Inside a servo motor the front ball bearing, 40 x 90 x 23 mm, has to be held in its aluminium seat against any push toward the rear, such as when a coupling is fitted to the shaft. Taking the bearing's rear face as zero, the hub round it ends at -0.3 mm and has four M5 threads on a 101 mm circle; the outer ring's face spans 74 to 87 mm diameter, and the inner ring and a 52 mm shaft collar turn within it. Rotating parts begin at 12 mm, winding ends surround the space at 119 mm diameter, and 6,000 motors a year need one each.

A flat ring does this job: 112 mm outside, 78 mm inside and 5 mm thick, in S235. It bears on the outer ring from 78 to 87 mm and stays clear of the bearing's seal and inner ring. Because the hub stops 0.3 mm short, the screws pull the ring onto the bearing first.

The room behind it sets the thickness. An M5 socket head is 5 mm high, so 5 mm of plate leaves 2 mm to the turning rotor. At 112 mm the ring is 3.5 mm from the winding ends all round.

Inside and outside are blanked together in a compound die, which keeps them concentric. The four 5.5 mm holes leave only 2.75 mm to the outer edge, little more than half the plate's thickness. Punching would bulge that edge, so they are drilled in a jig. Zinc plating protects the ring.

The model, in CadQuery:

```python
"""Bearing retainer."""

import cadquery as cq

CLEAR = {2: 2.2, 3: 3.4, 4: 4.5, 5: 5.5, 6: 6.6}  # clearance holes, ISO 273
RELIEF_D = 78
RETAINER_D = 112
RETAINER_T = 5
RETAINER_CIRCLE = 50.5

retainer = (
    cq.Workplane("XY")
    .circle(RETAINER_D / 2)
    .circle(RELIEF_D / 2)
    .polarArray(RETAINER_CIRCLE, 45, 360, 4)
    .circle(CLEAR[5] / 2)
    .extrude(RETAINER_T)
)

result = retainer
```
